A safety cage round a food filling head has a window at each end. This part holds a wire mesh in that window and comes off for cleaning. 24 are needed a year.

Datum: centre of the window, on the cage's outer face.

- Cage opening: 800 wide, 625 high.
- Eight lugs, 40 mm square and tapped M6, lie flush with the outer face at x = 0 and ±380, y = 0 and ±292.5 (none at the centre).
- Mesh of 3 mm wire: edge wires at x = ±352 and y = ±264.5, wire ends 3 mm further out. It lies behind the part, between the lugs.
- Brackets on the cage begin 317 mm above the centre and 322 mm below it.
- Load: a hand leaning on the mesh.
- Chilled room, hosed daily.

The part must join eight lugs to a mesh that ends short of them, and it must not trap water. I cut it by laser from 3 mm 304 sheet as one flat ring, 806 x 633 mm. That overlaps the cage opening by 3 mm at the sides and 4 mm above and below, and stays clear of the brackets.

The inner opening is 720 x 545 mm, so the edge wires run 8 mm inside it. Sixteen tongues reach 14 mm inward and pass in front of the edge wires. The mesh is welded to these alone. Between them an open gap of about 5 mm rinses through, where a full overlap would hold salad.

Eight 6.6 mm holes take the M6 screws. The outer corners have 10 mm radii, so they do not catch a sleeve.

The model, in CadQuery:

```python
"""Window frame."""

import cadquery as cq

CLEAR = {3: 3.4, 5: 5.5, 6: 6.6, 8: 9, 10: 11, 12: 13.5}  # clearance holes, ISO 273
GUARD = 3
POST = 60
CAGE_W = 920
CAGE_H = 1905
WAIST_Z = 1190
TOP_RAIL_Z = CAGE_H - POST / 2
WINDOW_W, WINDOW_H, LUG = CAGE_W - 2 * POST, TOP_RAIL_Z - WAIST_Z - POST, 40
WINDOW_SCREWS = [(i * (WINDOW_W - LUG) / 2, k * (WINDOW_H - LUG) / 2) for i in (-1, 0, 1) for k in (-1, 0, 1) if i or k]


def field(width, height, r):
    """A plate centred on the origin, with corner radius r."""
    return cq.Workplane("XY").rect(width, height).extrude(GUARD).edges("|Z").fillet(r)


w, h = WINDOW_W - 2 * LUG, WINDOW_H - 2 * LUG
tongues_x = cq.Workplane("XY").rarray(w, h / 4, 2, 4).rect(28, 60).extrude(GUARD)
tongues_y = cq.Workplane("XY").rarray(w / 4, h, 4, 2).rect(70, 28).extrude(GUARD)

frame = (
    field(WINDOW_W + 6, WINDOW_H + 8, 10)
    .cut(field(w, h, 4))
    .union(tongues_x)  # tongues that the mesh is welded to
    .union(tongues_y)
    .faces(">Z")
    .workplane(origin=(0, 0, 0))
    .pushPoints(WINDOW_SCREWS)
    .hole(CLEAR[6])
)

result = frame
```
